A welding robot's cables stand on edge as a flat band in a ring-shaped channel in its cast base. As the robot swivels through 300°, the band rolls and slides over the channel's rough floor. Design the sliding surface.

Datum: swivel axis, x and y in the floor.
- Flat floor from 248 to 452 mm diameter, with rounded corners beyond.
- The band's centreline runs at 131 mm radius on the inside and 219 mm on the outside.
- Cables rise through a floor slot 120 mm long in x and 20 mm wide, centred at (0, 133). Its edges must stay clear.
- A cable clamp stands on the surface. Its two M6 screws enter the floor at (-84, 152) and (-68, 152).
- Load: the cables' own weight. Some grease and damp.
- 300 a year.

The cables need a smooth, rustproof floor and put almost no load on it, so a flat ring of 2 mm galvanised sheet is enough. Zinc needs no paint, which the sliding band would rub off. The ring is laser-cut and laid burr side down.

It runs from 250 to 446 mm diameter. That covers both centrelines of the band and stays on the flat, clear of the casting's rounded corners.

The slot lies right at the inner edge. A closed window round it would leave thin horns of sheet, so the cut-out runs out into the bore. It is 124 mm wide and ends at y = 145, which keeps the sheet's edge 2 mm back from the slot on three sides. Its corners have a 6 mm radius.

Two 6.6 mm holes let the clamp's own screws hold the liner down and stop it turning with the band.

The part in CadQuery (millimetres):

```python
"""Tub liner."""

import cadquery as cq

CLEAR = {3: 3.4, 5: 5.5, 6: 6.6, 8: 9, 10: 11, 12: 13.5, 16: 17.5, 20: 22}
SHEET = 2

FEED_Y, FEED_SLOT = 133, (120, 20)  # in the tub's floor
TUB_CLAMP_X = -76
TUB_CLAMP_SCREWS = [(-8, 19), (8, 19)]
LINER_D = (250, 446)


def liner_screws():
    """Those of the harnesses' clamp."""
    return [(TUB_CLAMP_X + x, FEED_Y + y) for x, y in TUB_CLAMP_SCREWS]


def make_tub_liner():
    bore, d = LINER_D
    window = (
        cq.Workplane("XY")
        .center(0, FEED_Y - FEED_SLOT[1])
        .rect(FEED_SLOT[0] + 4, 3 * FEED_SLOT[1] + 4)
        .extrude(SHEET)
        .edges("|Z")
        .fillet(6)
    )
    screws = cq.Workplane("XY").pushPoints(liner_screws()).circle(CLEAR[6] / 2).extrude(SHEET)
    return (
        cq.Workplane("XY")
        .circle(d / 2)
        .circle(bore / 2)
        .extrude(SHEET)
        .cut(window)
        .cut(screws)
    )


result = make_tub_liner()
```
